Each jaw of a bag gripper turns on a shaft in two pillow blocks. This plate hangs those blocks under the gripper's rails. There are two jaws, so 2,000 a year.

Origin above the jaw shaft's middle; x toward the gripper's centre, y along the shaft.
- Rails run along x, 60 mm wide, centred on y = ±107, with M8 slots at y = ±92 and ±122 in their undersides.
- Pillow blocks below, at y = ±158: M10 bolts at x = ±52.5. Their nuts must be reachable from above.
- The shaft lies 36.5 mm below the plate. At y = 0 it carries a 20 mm thick lever with a 39 mm hub radius. The lever's arm and a 32 mm wide clevis swing up through the plate and toward +x.
- Another plate begins at x = 60, for |y| below 137. The jaw's arms begin at |y| = 180.

Each block loads the plate with 2.1 kN along x, at the shaft's height, and 0.5 kN down.

The plate hangs from the rails and reaches past them, so that the block bolts at y = ±158 clear the rail sides and their nuts can be turned from above. It is 8 mm aluminium 6061-T6, laser cut with all its holes. Its edges are brushed.

Four M8 screws at x = −88 and 30 go to the outer slots, the nearest ones to the blocks. The overhang is 36 mm: 500 N × 36 mm = 18 N·m on 151 mm of plate, holes taken off, about 11 MPa. The 2.1 kN at the shaft, 40.5 mm below the middle of the plate's thickness, twists it with 85 N·m, about 27 MPa in shear.

A 48 mm wide slot, open toward the centre, lets the lever and clevis through. The lever's hub needs it too, since its 39 mm radius is more than the 36.5 mm to the plate.

Between the rails the inner edge stops at x = 59, 1 mm short of the next plate. Outside them it runs to 70, which gives the M10 holes more edge.

CAD program (CadQuery, mm):

```python
"""Carriage plate. The origin is the gripper's middle, on the plate's underside; the jaw shaft runs below x = -180, so the brief's x is this x + 180."""

import cadquery as cq

LEFT, RIGHT = 1, -1
SIDES = (LEFT, RIGHT)
CLEAR = {3: 3.4, 4: 4.5, 5: 5.5, 6: 6.6, 8: 9, 10: 11, 12: 13.5, 16: 17.5}

PLATE_T = 8
RAIL = 60
RAIL_Y = 107
RAIL_SLOT = 15
SLOT_Y = RAIL_Y + RAIL_SLOT
PILLOW_BOLTS = 105
PILLOW_Y = 158
JAW_X = -180
CARRIAGE_SCREWS = [(x, s * SLOT_Y) for x in (-268, -150) for s in SIDES]
PILLOW_SCREWS = [(JAW_X + u * PILLOW_BOLTS / 2, v * PILLOW_Y) for u in SIDES for v in SIDES]
RAIL_OUT = RAIL_Y + RAIL / 2
CARRIAGE_HALF = [(-290, -177), (-110, -177), (-110, -RAIL_OUT - 2), (-121, -RAIL_OUT - 2), (-121, -24), (-238, -24)]

result = (
    cq.Workplane("XY")
    .polyline(CARRIAGE_HALF + [(x, -y) for x, y in reversed(CARRIAGE_HALF)])
    .close()
    .extrude(PLATE_T)
    .edges("|Z")
    .filter(lambda e: round(abs(e.Center().y)) == RAIL_OUT + 2)
    .fillet(4)
    .edges("|Z")
    .filter(lambda e: round(abs(e.Center().y)) in (24, 177))
    .fillet(6)
    .faces(">Z")
    .workplane(origin=(0, 0, 0))
    .pushPoints(CARRIAGE_SCREWS)
    .hole(CLEAR[8])
    .pushPoints(PILLOW_SCREWS)
    .hole(CLEAR[10])
)
```
